A prosthetic hand needs a fixed outer shell at its wrist, which stays in the patient's forearm socket and carries the rest of the hand. Measured up from the shell's socket end, the socket wall surrounds a 40 mm cylinder for 22.3 mm, butts under a 46.5 mm rim and has four 8 mm windows at 15 mm, 90 degrees apart; inside, a ring 36.92 mm across fills 11 to 19.5 mm and has four radial M3 threads at 15 mm, and above it turns a disc 36.6 mm across, which widens to 39.6 mm at 23.7 mm. Electronics 35.6 mm across lie below the ring, five 1.2 mm leads leave side by side at the socket end, and the shell takes 2.5 N m of tilt and 1.5 N m of twist in sweat and damp; 1,200 are needed a year.

Socket and ring leave 1.54 mm a side, so this is a thin tube with a rim. I bore it to 37 mm, which keeps a 1.5 mm wall and lets the ring slide in with 0.04 mm a side. Everything but the holes and the notch is round, so it is turned from 6061-T6 tube, which is light and stands sweat fairly well.

The rim is 1 mm thick and ends at 23.3 mm, 0.4 mm below the turning disc's edge. Four 3.2 mm holes at 15 mm pass M3 screws into the ring, with their heads in the socket's windows. The twist puts 1.5 / (4 × 0.0185) = 20 N on each screw, or 4.5 MPa on the hole's 3 × 1.5 mm. The tilt is harder on them: where two opposite screws take it all, each gets 2.5 / (2 × 0.0185) = 68 N, or 15 MPa. 6061-T6 yields at about 240 MPa, so the thin wall is enough.

The leads lie 6 mm wide. A notch 10 mm wide and 3 mm high in the end lets them out without a pinch. Chamfers of 0.3 mm at both ends of the bore lead the ring in.

CAD program (CadQuery, mm):

```python
"""Wrist cup."""

import cadquery as cq

LEAD = 0.3  # lead-in chamfers
M3_CLEAR = 3.2

CUP_D, CUP_BORE, CUP_H = 40, 37, 23.3
CUP_FLANGE_D, CUP_FLANGE_T = 46.5, 1
CUP_SCREW_Z = 15
CUP_SCREWS = 4
LEAD_NOTCH_W, LEAD_NOTCH_H, LEAD_NOTCH_AT = 10, 3, 90  # lets the leads out


def lathe_section(outer, inner):
    """Joins the outer and inner line of a turned piece, which both start at the same end."""
    return cq.Workplane("XZ").polyline(outer + inner[::-1]).close()


CUP = ([(CUP_D / 2 - LEAD, 0), (CUP_D / 2, LEAD), (CUP_D / 2, CUP_H - CUP_FLANGE_T), (CUP_FLANGE_D / 2, CUP_H - CUP_FLANGE_T),
        (CUP_FLANGE_D / 2, CUP_H - LEAD), (CUP_FLANGE_D / 2 - LEAD, CUP_H)],
       [(CUP_BORE / 2 + LEAD, 0), (CUP_BORE / 2, LEAD), (CUP_BORE / 2, CUP_H - LEAD), (CUP_BORE / 2 + LEAD, CUP_H)])

cup = lathe_section(*CUP).revolve(360, (0, 0), (0, 1))

screw_hole = cq.Workplane("YZ", origin=(0, 0, CUP_SCREW_Z)).circle(M3_CLEAR / 2).extrude(CUP_D)
for a in range(0, 360, 360 // CUP_SCREWS):
    cup = cup.cut(screw_hole.rotate((0, 0, 0), (0, 0, 1), a))

lead_notch = (
    cq.Workplane("XY", origin=(CUP_D / 2, 0, 0))
    .box(LEAD_NOTCH_W, LEAD_NOTCH_W, 2 * LEAD_NOTCH_H)
    .rotate((0, 0, 0), (0, 0, 1), LEAD_NOTCH_AT)
)
cup = cup.cut(lead_notch)

result = cup
```
